Joins the round head of a magnifier lamp to the top of its handle.

- Datum: z 0 on the handle's back, z to the front, y up the handle from its lower pivot.
- Handle: open top at y 115, inner walls x ±16.5, back wall's inside z 2. Its two halves clamp at z 11 and z 14; 2.9 mm screws pass at (±12.5, 108).
- Head: turns on an axis at y 122, z 7.5. Its knuckle, 6.5 mm in radius, has side faces at x ±11.8. Its neck, wider than the handle, ends 10 mm from the axis and must stop when the head is in line with the handle.
- Pivots: 4 mm shoulder screws from outside, with 10 mm disc springs seated at x ±14.8; 174 N, at most 204.
- Two 1 mm leads run up the middle, level with the axis, and are pressed at z 11, y 106.
- Folded legs pass at x ±19.
- Load: 10 N on the head's rim, 174.5 mm from the axis.
- Quantity: 100,000 yearly.

The worst load is 10 x 0.1745 = 1.75 N m, taken from two cheeks into a flat clamp. I make the yoke as one ABS moulding so that no joint lies in that path.

A tang 3 mm thick fills the gap between the handle's halves, and both screws pass through it. A crossbar closes the handle's top and carries the cheeks. Two 2 mm gussets brace tang and bar, one on each side of a 4.8 mm opening for the leads. The tang itself presses the leads.

Each cheek runs from x 12 to 18.3, clear of the legs. A ring 8 mm outside with a 4.2 mm bore stands 0.2 mm proud to rub on the knuckle. The cheek is cored from outside to a 3 mm floor, which seats the springs.

The cheeks end about 9.8 mm from the axis and rise slightly toward the back, so the neck lands there, on the longest lever. A slide forms each cheek's hole and recess.

CAD program (CadQuery, mm):

```python
"""Yoke."""

import cadquery as cq

WALL = 2
PLAY = 0.2
DRAFT, RIB_DRAFT = 1, 0.6
PIVOT_HOLE = 4.2
PIVOT_RECESS = 10.4
PIVOT_FLOOR = 3
TILT_RING = (8, PIVOT_HOLE)
YOKE_HOLE = 3.2
HANDLE_X = 18.5
HANDLE_TOP = 115
INSIDE_X = HANDLE_X - WALL
BOSS_H = 11
YOKE_SCREWS = [(12.5, 108), (-12.5, 108)]
WIRE_WAY = 4.8
TILT_Y, TILT_Z, CHEEK_X, CHEEK_W, CHEEK_UP, CHEEK_RISE = 122, 7.5, 11.8, 15, 9.8, 0.35
TANG_Y, TANG_T, GUSSET_X = 104, 3, 5.4


def across(corners, x0, x1):
    """Extrudes a side view (y, z) from x0 to x1."""
    return cq.Workplane("YZ", origin=(x0, 0, 0)).polyline(corners).close().extrude(x1 - x0)


def block(x0, x1, y0, y1, z0, z1, draft=0):
    """A box that has these sizes at z0 and narrows toward z1."""
    return (
        cq.Workplane("XY", origin=((x0 + x1) / 2, (y0 + y1) / 2, z0))
        .rect(abs(x1 - x0), abs(y1 - y0))
        .extrude(z1 - z0, taper=draft)
    )


def cross_pin(d, x0, x1, y, z):
    """A hole or pad along x."""
    return cq.Workplane("YZ", origin=(x0, y, z)).circle(d / 2).extrude(x1 - x0)


back, half, out, bar = WALL + PLAY, INSIDE_X - 0.4, HANDLE_X - PLAY, HANDLE_TOP - WALL
top = TILT_Y + CHEEK_UP  # it rises toward the back, where the neck lands when the head is in line with the handle
side_view = (
    across(
        [(HANDLE_TOP, 0), (top + CHEEK_RISE, 0), (top - CHEEK_RISE, CHEEK_W), (HANDLE_TOP, CHEEK_W)],
        CHEEK_X - 1,
        out + 1,
    )
    .edges(">Y")
    .fillet(0.8)
    .edges(">(0,1,1)")
    .fillet(CHEEK_W / 2)
)

y0, y1, z0, z1 = TILT_Y - PIVOT_RECESS / 2, top - 3, TILT_Z - PIVOT_RECESS / 2, TILT_Z + PIVOT_RECESS / 2
recess = (
    cq.Workplane("YZ", origin=(out, 0, 0))
    .moveTo(y0 + 5, z0)
    .lineTo(y1 - 3, z0)
    .tangentArcPoint((3, 3))
    .lineTo(y1, z1 - 5)
    .tangentArcPoint((-5, 5))
    .lineTo(y0 + 5, z1)
    .tangentArcPoint((-5, -5))
    .lineTo(y0, z0 + 5)
    .tangentArcPoint((5, -5))
    .close()
    .extrude(-(out - CHEEK_X - PIVOT_FLOOR), taper=DRAFT)
)
cheek = (
    block(CHEEK_X + PLAY, out, HANDLE_TOP, top + 1, TILT_Z, 0, RIB_DRAFT)
    .union(block(CHEEK_X + PLAY, out, HANDLE_TOP, top + 1, TILT_Z, CHEEK_W, RIB_DRAFT))
    .intersect(side_view)
    .union(cross_pin(TILT_RING[0], CHEEK_X, CHEEK_X + 1, TILT_Y, TILT_Z))
    .cut(cross_pin(TILT_RING[1], CHEEK_X, out, TILT_Y, TILT_Z))
    .cut(recess)  # the cheek is cored from outside
)

gussets = (
    block(GUSSET_X, GUSSET_X + WALL, TANG_Y, HANDLE_TOP, BOSS_H, back, RIB_DRAFT)
    .union(block(-GUSSET_X, -GUSSET_X - WALL, TANG_Y, HANDLE_TOP, BOSS_H, back, RIB_DRAFT))
    .intersect(across([(bar + 0.5, back + 0.5), (bar + 0.5, BOSS_H), (TANG_Y + 1, BOSS_H)], -half, half))
)

screw_holes = (
    cq.Workplane("XY", origin=(0, 0, BOSS_H)).pushPoints(YOKE_SCREWS).circle(YOKE_HOLE / 2).extrude(TANG_T)
)
yoke = (
    # Crossbar and tang inside the handle
    block(-half, half, bar, HANDLE_TOP + 0.3, TILT_Z, back, RIB_DRAFT)
    .union(block(-half, half, bar, HANDLE_TOP + 0.3, TILT_Z, CHEEK_W, RIB_DRAFT))
    .union(block(-half + 0.3, half - 0.3, TANG_Y, bar + 1, BOSS_H, BOSS_H + TANG_T))
    # the leads pass freely, level with the pivot
    .cut(block(-WIRE_WAY / 2, WIRE_WAY / 2, bar - 1, HANDLE_TOP + 1, back, BOSS_H, DRAFT))
    .cut(screw_holes)
    .union(gussets)
    .union(cheek)
    .union(cheek.mirror("YZ"))
)

result = yoke
```
